- The wall of a radio pod on an outdoor rover, between a metal floor and a metal roof whose inner faces lie 157 mm apart.
- Radio aerials at 865 MHz and 5.8 GHz stand inside and must work through it.
- Datum: the pod's middle. The floor is 82 x 304 mm with 20 mm corners, and the roof stands out 1 mm further all round. Each has M4 clearance holes at (±31, ±45), (±31, ±105) and (0, ±142), and its screws reach up to 6 mm in.
- On the floor, 16 mm washers at (-14, ±136), (-10, 0) and (25, 0) must stay clear, and so must a cable conduit's hexagon nut at (16, -127), 30 across flats and 4 high.
- Both joints keep rain out, with foam 4 mm wide and 3 thick that wants to be squeezed to 2.
- The roof carries a camera head; about 1 kg in all at 3 g, or 30 N sideways.
- Opened for service. 40 a year.

The aerials rule out metal. Both ends need a rim that turns inward, which would trap a mould's core, and 40 a year don't repay a tool with moving cores. PA12 printed from powder gives the shape in one piece.

The wall is 2.5 thick. At each end it thickens to a rim 7 wide and 4.5 high, with a groove 4.4 wide and 2 deep for the foam. The lips beside the groove land on the plate, so the squeeze is always 3 to 2, however hard the screws are set. The rim ends 1 mm short of the rod washers and 0.7 short of the conduit nut's corners. A corner of that nut that points straight at the end boss would stand 0.4 into it. So the nut is set with a flat towards the boss, which leaves 1.9, before the shell goes on. The nut and the conduit's fitting are turned together in their round hole, so the nut stays tight. Trimming the boss instead would thin the wall round its insert.

Ten bosses at each end, 10 across and 14 high, are joined to the wall and take M4 brass inserts in 5 mm holes, since the pod is opened for service. The holes are 9 deep and blind. Ribs 2.5 thick run the full height at the side bosses, so the long walls don't flex under the head.

The part in CadQuery (millimetres):

```python
"""Pod shell. x and y start at the pod's middle; z runs up from the floor's inner face."""

import math
import cadquery as cq

GASKET_GAP = 2
POD_L = 82
POD_W = 304
POD_Z = 394
POD_TOP = 558
POD_CORNER = 20
POD_FLOOR = 4
ROOF_T = 3
POD_WALL = 2.5
BOSS_D = 10
BOSS_H = 14
BOSS_IN = 10
POD_RIM = 7
POD_RIM_H = 4.5
POD_LIP = 1.3
SHELL_H = POD_TOP - POD_Z - POD_FLOOR - ROOF_T
SIDE_BOSSES = [(a * (POD_L / 2 - BOSS_IN), y) for a in (-1, 1) for y in (-105, -45, 45, 105)]
POD_BOSSES = SIDE_BOSSES + [(0, b * (POD_W / 2 - BOSS_IN)) for b in (-1, 1)]
INSERT_DEPTH = 9


def pod_outline(inset, height):
    return (
        cq.Workplane("XY")
        .rect(POD_L - 2 * inset, POD_W - 2 * inset)
        .extrude(height)
        .edges("|Z")
        .fillet(POD_CORNER - inset)
    )


def pod_band(outer, inner, height):
    """What lies between two distances from the pod's outline."""
    return pod_outline(outer, height).cut(pod_outline(inner, height))


def ends(high):
    return (0, SHELL_H - high)


ribs = (
    cq.Workplane("XY")
    .pushPoints([(math.copysign(POD_L / 2 - BOSS_IN / 2, x), y) for x, y in SIDE_BOSSES])
    .rect(BOSS_IN, POD_WALL)
    .extrude(SHELL_H)
)
shell = pod_band(0, POD_WALL, SHELL_H).union(ribs)

rim = pod_band(0, POD_RIM, POD_RIM_H)
for z in ends(POD_RIM_H):
    shell = shell.union(rim.translate((0, 0, z)))

boss = (
    cq.Workplane("XY")
    .circle(BOSS_D / 2)
    .extrude(BOSS_H)
    .union(cq.Workplane("XY").box(BOSS_IN - 1, BOSS_D, BOSS_H, centered=(False, True, False)))
)
for x, y in POD_BOSSES:  # the conduit nut is set with a flat towards the boss at (0, -142)
    turn = math.degrees(math.atan2(0, x) if x else math.atan2(y, 0))
    turned = boss.rotate((0, 0, 0), (0, 0, 1), turn)
    for z in ends(BOSS_H):
        shell = shell.union(turned.translate((x, y, z)))

groove = pod_band(POD_LIP, POD_RIM - POD_LIP, GASKET_GAP)
for z in ends(GASKET_GAP):
    shell = shell.cut(groove.translate((0, 0, z)))

inserts = cq.Workplane("XY").pushPoints(POD_BOSSES).circle(2.5).extrude(INSERT_DEPTH)  # M4 inserts
for z in ends(INSERT_DEPTH):
    shell = shell.cut(inserts.translate((0, 0, z)))

result = shell
```
